Base plate of a small vibrating toy robot; it joins legs, motor tower, battery box and cover. Datum: its underside, amid the legs (mm).

- Legs: 8.2 round, at (±33, ±44), pushed in from below. A 9.0 ring on each, full size from z 1.6 to 2.1, sets the height.
- Masts: at (11, 44), (-11, 33), (22, 22), shoulders at z 16. Pins, 15.8 long: 6.3 shank over the first 10, 6.57 at the root, then a 5.3 neck and barbs 6.2 across, which squeeze through 5.5 and catch 14 below the shoulder.
- Battery box: 67 x 18.5, 35 high, 62 g, middle at (2, -28.75), on a 1 mm pad; lifts out upward.
- Cover: side walls at x ±40, leaning in 2°, on 1 mm tape.
- 4 mm axles fit holes on an 11 pitch.
- Load: 1.15 N turning at 49 to 63 Hz, 115 up at (27.5, 52).
- A child assembles it, 50 N at most.
- 20,000 a year.

The plate has to hold seven round parts without play and let a child push them in, so I mould it in PVC with the fits built in.

- **Deck:** 78 x 105 mm, 10 mm high, walls 1.6 mm. The sides lean 2° like the cover.
- **Legs:** three ribs in each bore grip the barrel 0.1 mm tight. A conical seat rests on the ring, and a latch 1.5 mm thick reaches 0.35 mm under it. A window above each latch lets the mould form it without a slide.
- **Masts:** the sockets rise 6 mm over the deck, which gives the pins 16 mm of depth. Ribs 7 mm deep join the three bosses in a triangle and run on to the rim, against the shaking.
- **Box:** four buttresses 20 mm high stand over two long ribs, with 0.2 mm play. Two low stops hold the ends.
- **Axles:** 3.98 mm holes fill the free grid places. Those in the rim need two slides. They are only 0.02 mm tight, for a child's hand: at 0.08 mm a plastic axle meets some 26 MPa over 16 mm² of the deck's hole, and with friction of 0.3 that takes 0.3 x 26 x 16 = 125 N, not 50. At 0.02 mm it takes a quarter of that, about 30 N in the deck, and 40 N in the rim, where the hole grips over the full 1.6 mm.

The model, in FreeCAD:

```python
"""Plate. The pens are the robot's legs."""

import math
import FreeCAD as App
import Part
from FreeCAD import Vector

GRID = 11  # pitch of the plate's holes
AXLE_D = 4
PIN_D = 6.5  # mast pins
PRESS = 0.02  # interference on the diameter of the axles' holes, so light that a child can push an axle in
HAND_PRESS = 0.03  # the same for the masts' pins; a shoulder and a barb locate each of these
GRIP_PRESS = 0.1  # the same on the narrow ribs and nubs that keep legs and masts free of play
TAPER = 0.8  # of the masts' sockets, so that they draw
SEAT = 2.5  # a mast's socket is straight over this length from its mouth, and narrows by the taper from there on
BARB = 0.35
BARB_PLAY = 0.2
LEAD_IN = 0.3
DRAFT = 0.5  # ribs, bosses and cores
WALL_DRAFT = 1
SHUT_OFF = 3  # draft of the windows over the barbs
PLATE_W, PLATE_H, PLATE_WALL = 78, 10, 1.6
PLATE_FRONT, PLATE_REAR = -55, 50
PLATE_FRONT_R, PLATE_REAR_R = 3, 6
CEILING = PLATE_H - PLATE_WALL
RIM_DRAFT = 2
RIB_T, RIB_H = 1.3, 7
PEN_BOSS_D, MAST_BOSS_D = 11.2, 10.2
SOCKET_D, SOCKET_H = 10.2, 6  # mast sockets above the deck
PEN_X, PEN_Y = 3 * GRID, 4 * GRID
PENS = [(-PEN_X, -PEN_Y), (PEN_X, -PEN_Y), (-PEN_X, PEN_Y), (PEN_X, PEN_Y)]
MASTS = [(GRID, 4 * GRID), (-GRID, 3 * GRID), (2 * GRID, 2 * GRID)]
RIB_SIDE, RIB_FRONT, RIB_REAR = PLATE_W / 2 - PLATE_WALL + 0.4, PLATE_FRONT + PLATE_WALL - 0.4, PLATE_REAR - PLATE_WALL + 0.4  # ribs end inside the rim
RIBS = [*zip(MASTS, MASTS[1:] + MASTS[:1]), *[((x, RIB_FRONT), (x, RIB_REAR)) for x, _ in MASTS[1:]], *[((x, RIB_FRONT), (x, y)) for x, y in PENS[:2]],
        *[(mast, end) for mast, side in zip(MASTS[1:], (-1, 1)) for end in ((side * RIB_SIDE, mast[1]), (-side * RIB_SIDE, -3 * GRID))]]
DECK_GRID = [(i * GRID, j * GRID) for i in range(-3, 4) for j in range(-4, 5)]  # a hole wherever there is room
RIM_HOLES_Y = [(j + 0.5) * GRID for j in range(-4, 3)]
RIM_HOLE_Z = 3.5
SPRUE_AT, SPRUE_D = (0, -GRID / 2), 3  # the sprue's stub under the deck, cut level with the rim
PEN_PLAY, GRIP_R = 0.1, 0.8  # the bore's room round the pen, and the ribs' radius
LATCH_W, LATCH_T, LATCH_GAP = 4.2, 1.5, 90  # the gap in the boss is in degrees
LATCH_CATCH, LATCH_Z, LATCH_LEAD, LATCH_HOLD = 0.35, 1.2, 30, 50  # with these ramps and the ribs a pen goes in with 30 N and out with 40
PEN_D = 8.2
PEN_RING, RING_Z, RING_LAND = 0.4, 1.6, 0.5  # the plate rests on this ring, so all four legs come out the same length
CLAMP_H = 10.5  # length of the push fit on a mast's pin
PIN_CATCH_D = 5.5
PIN_CATCH_AT = 14
PIN_ROOT_R = 0.5
BOX_L = 67
BOX_H = 18.5
BOX_X, BOX_FRONT, BOX_PLAY = 2, -38, 0.2
BUTTRESS_L, BUTTRESS_TIP, BUTTRESS_H, BUTTRESS_T = 12, 2.5, 20, 1.5  # they stand over the long ribs
END_STOP_W, END_STOP_H = 10, 6


def lean(height, degrees):
    return height * math.tan(math.radians(degrees))


def turned(*outline):
    """A solid of revolution about z from (radius, z) corners."""
    points = [Vector(r, 0, z) for r, z in outline]
    return Part.Face(Part.makePolygon(points + points[:1])).revolve(Vector(0, 0, 0), Vector(0, 0, 1), 360)


def sector(r, degrees, toward):
    """A slice of a disc, so many degrees wide, about the direction toward."""
    angles = [math.radians(toward + k * degrees / 2) for k in (-1, 0, 1)]
    ends = [Vector(r * math.cos(a), r * math.sin(a), 0) for a in angles]
    sides = Part.makePolygon([ends[2], Vector(0, 0, 0), ends[0]])
    return Part.Face(Part.Wire([Part.Arc(*ends).toShape(), *sides.Edges]))


def stack(*rows):
    """A solid through rectangles (z, x0, x1, y0, y1)."""
    rings = [[Vector(x0, y0, z), Vector(x1, y0, z), Vector(x1, y1, z), Vector(x0, y1, z)] for z, x0, x1, y0, y1 in rows]
    outlines = [rings[0][::-1], rings[-1]]
    for low, high in zip(rings, rings[1:]):
        outlines += [[low[k - 1], low[k], high[k], high[k - 1]] for k in range(4)]
    faces = [Part.Face(Part.makePolygon(outline + outline[:1])) for outline in outlines]
    return Part.makeSolid(Part.makeShell(faces))


def pin_radius(along):
    """The kit's pin size, which the sockets follow: straight at the root, and tapered from there on."""
    return PIN_D / 2 - lean(max(along - SEAT, 0), TAPER)


def pin_socket():
    """The push-fit bore for a mast's pin, from its mouth at z = 0 up."""
    wall = [(pin_radius(z) - HAND_PRESS / 2, z) for z in (PIN_ROOT_R, SEAT, CLAMP_H)]
    return turned((0, 0), (wall[0][0] + PIN_ROOT_R, 0), *wall, (0, CLAMP_H))


def pin_catch(length):
    """The bore that follows a pin's socket, from z = 0 up: a lead-in, a throat, and the room where the barbs spread."""
    r, throat, step = PIN_CATCH_D / 2, PIN_CATCH_AT - CLAMP_H, BARB + BARB_PLAY
    mouth = pin_radius(CLAMP_H) - HAND_PRESS / 2
    return turned((0, 0), (mouth, 0), (r + lean(throat - 2 * BARB, TAPER), 2 * BARB), (r, throat), (r + step, throat + step),
                  (r + step + lean(length - throat - step, WALL_DRAFT), length), (0, length))


def plate_outline(inset, z):
    corners = [(1, PLATE_REAR - PLATE_REAR_R, PLATE_REAR_R, 0), (-1, PLATE_REAR - PLATE_REAR_R, PLATE_REAR_R, 90),
               (-1, PLATE_FRONT + PLATE_FRONT_R, PLATE_FRONT_R, 180), (1, PLATE_FRONT + PLATE_FRONT_R, PLATE_FRONT_R, 270)]
    arcs = [Part.makeCircle(r - inset, Vector(side * (PLATE_W / 2 - r), y, z), Vector(0, 0, 1), start, start + 90)
            for side, y, r, start in corners]
    edges = []
    for arc, following in zip(arcs, arcs[1:] + arcs[:1]):
        edges += [arc, Part.makeLine(arc.valueAt(arc.LastParameter), following.valueAt(following.FirstParameter))]
    return Part.Wire(edges)


def plate_block(inset, height):
    """The plate's outline, drawn in by the rim's draft from z = 0 up."""
    return Part.makeLoft([plate_outline(inset, 0), plate_outline(inset + lean(height, RIM_DRAFT), height)], True, True)


RING_R = PEN_D / 2 + PEN_RING
LATCH_Y = RING_R + PEN_PLAY  # the latch's inner face
PEN_SOCKETS = [App.Placement(Vector(x, y, 0), App.Rotation(Vector(0, 0, 1), 45 + 90 * turn))
               for (x, y), turn in zip(PENS, (3, 0, 2, 1))]  # each latch faces the plate's middle


def pen_socket():
    """The bore for a pen, from the plate's underside up: room for the ring, its seat, and a bore with three ribs. The latch is on the +y side."""
    r, seat = PEN_D / 2 + PEN_PLAY, RING_Z + RING_LAND
    grip = (PEN_D - GRIP_PRESS) / 2
    bore = Part.makeCone(r + lean(PLATE_H, DRAFT), r, PLATE_H)
    for angle in (-90, 30, 150):
        a = math.radians(angle)
        bore = bore.cut(Part.makeCylinder(GRIP_R, PLATE_H, Vector((grip + GRIP_R) * math.cos(a), (grip + GRIP_R) * math.sin(a), 0)))
    ring_room = turned((0, 0), (LATCH_Y + lean(seat, WALL_DRAFT), 0), (LATCH_Y, seat - PEN_PLAY),
                       (grip - LEAD_IN, seat + RING_R - grip + LEAD_IN), (0, seat + RING_R - grip + LEAD_IN))
    return bore.fuse(ring_room).removeSplitter()


def latch_half(z):
    return LATCH_W / 2 + lean(z - LATCH_Z, SHUT_OFF)


def latch_window():
    """The room over a latch's barb, up through the deck."""
    tip, back = RING_R - LATCH_CATCH, LATCH_Z + (LATCH_CATCH + PEN_PLAY) / lean(1, LATCH_HOLD)
    rows = ((LATCH_Z, tip), (back, LATCH_Y), (PLATE_H + 1, LATCH_Y + lean(PLATE_H + 1 - back, DRAFT)))
    return stack(*[(z, -latch_half(z), latch_half(z), LATCH_Y - 1.5 - lean(z, SHUT_OFF), face) for z, face in rows])


def pen_latch():
    """A finger that hangs from the deck; its barb lies under the pen's ring."""
    tip, land = RING_R - LATCH_CATCH, LATCH_Z - BARB_PLAY
    rows = ((0, tip + lean(land, LATCH_LEAD)), (land, tip), (CEILING, tip))
    return stack(*[(z, -latch_half(z), latch_half(z), face, LATCH_Y + LATCH_T + lean(z, WALL_DRAFT)) for z, face in rows])


def deck_holes():
    """The places of the grid that are clear of ribs and bosses, without the rows under the battery box."""
    ribs = [Part.makeLine(Vector(*a, 0), Vector(*b, 0)) for a, b in RIBS]
    return [(x, y) for x, y in DECK_GRID
            if min(rib.distToShape(Part.Vertex(x, y, 0))[0] for rib in ribs) > AXLE_D - RIB_T / 2 and min(math.dist((x, y), p) for p in PENS + MASTS) >= GRID
            and not BOX_FRONT < y < BOX_FRONT + BOX_H]


def placed(shape, placements):
    return [shape.transformed(placement.toMatrix()) for placement in placements]


plate = plate_block(0, PLATE_H).cut(plate_block(PLATE_WALL, CEILING))
rim_hole_l = 2 * PLATE_WALL + 1
plate = plate.cut([Part.makeCylinder((AXLE_D - PRESS) / 2, rim_hole_l, Vector(side * PLATE_W / 2 - rim_hole_l / 2, y, RIM_HOLE_Z), Vector(1, 0, 0))
                   for side in (-1, 1) for y in RIM_HOLES_Y])

for (x0, y0), (x1, y1) in RIBS:
    half_l, half_t, draw = math.hypot(x1 - x0, y1 - y0) / 2, RIB_T / 2, lean(RIB_H, DRAFT)
    rib = stack((CEILING - RIB_H, draw - half_l, half_l - draw, draw - half_t, half_t - draw), (CEILING, -half_l, half_l, -half_t, half_t))
    rib.Placement = App.Placement(Vector((x0 + x1) / 2, (y0 + y1) / 2, 0),
                                  App.Rotation(Vector(0, 0, 1), math.degrees(math.atan2(y1 - y0, x1 - x0))))
    plate = plate.fuse(rib).removeSplitter()

bosses = []
for places, d in ((PENS, PEN_BOSS_D), (MASTS, MAST_BOSS_D), ([SPRUE_AT], SPRUE_D + 2 * lean(CEILING, WALL_DRAFT))):
    for x, y in places:
        bosses.append(Part.makeCone(d / 2 - lean(CEILING, WALL_DRAFT), d / 2, CEILING, Vector(x, y, 0)))
plate = plate.fuse(bosses).removeSplitter()

uprights = [Part.makeCone(SOCKET_D / 2, SOCKET_D / 2 - lean(SOCKET_H, WALL_DRAFT), SOCKET_H, Vector(x, y, PLATE_H)) for x, y in MASTS]
for x, _ in MASTS[1:]:  # buttresses, with a lead-in for the box
    for face, way in ((BOX_FRONT - BOX_PLAY, -1), (BOX_FRONT + BOX_H + BOX_PLAY, 1)):
        rows = []
        for z, near, far in ((0, 0, BUTTRESS_L), (BUTTRESS_H - 1, lean(BUTTRESS_H, DRAFT), BUTTRESS_TIP + 0.5), (BUTTRESS_H, 1, BUTTRESS_TIP)):
            half = BUTTRESS_T / 2 - lean(z, DRAFT)
            rows.append((PLATE_H + z, x - half, x + half, face + way * near, face + way * far))
        uprights.append(stack(*rows))
for side in (-1, 1):  # end stops
    x, y = BOX_X + side * (BOX_L + 2 * BOX_PLAY + BUTTRESS_T) / 2, BOX_FRONT + BOX_H / 2
    rows = []
    for z in (0, END_STOP_H):
        half_t, half_w = BUTTRESS_T / 2 - lean(z, RIM_DRAFT), END_STOP_W / 2 - lean(z, RIM_DRAFT)
        rows.append((PLATE_H + z, x - half_t, x + half_t, y - half_w, y + half_w))
    uprights.append(stack(*rows))
plate = plate.fuse(uprights).removeSplitter()

# the gap's flanks draw in by the draft toward the deck
gap = sector(PEN_BOSS_D / 2 + 1, LATCH_GAP, 90).extrude(Vector(0, lean(CEILING, DRAFT) / math.sin(math.radians(LATCH_GAP / 2)), CEILING))
plate = plate.cut(placed(pen_socket(), PEN_SOCKETS))
plate = plate.cut(placed(gap, PEN_SOCKETS))
plate = plate.fuse(placed(pen_latch(), PEN_SOCKETS)).removeSplitter()
plate = plate.cut(placed(latch_window(), PEN_SOCKETS))

mast_sockets = [App.Placement(Vector(x, y, PLATE_H + SOCKET_H), App.Rotation(Vector(1, 0, 0), 180)) for x, y in MASTS]
plate = plate.cut(placed(pin_socket(), mast_sockets))
plate = plate.cut(placed(pin_catch(PLATE_H + SOCKET_H - CLAMP_H).translated(Vector(0, 0, CLAMP_H)), mast_sockets))

hole_r = (AXLE_D - PRESS) / 2
hole = turned((0, CEILING), (hole_r, CEILING), (hole_r, PLATE_H - LEAD_IN), (hole_r + LEAD_IN, PLATE_H), (0, PLATE_H))
plate = plate.cut([hole.translated(Vector(x, y, 0)) for x, y in deck_holes()])

result = plate.removeSplitter()
Part.show(result)
```
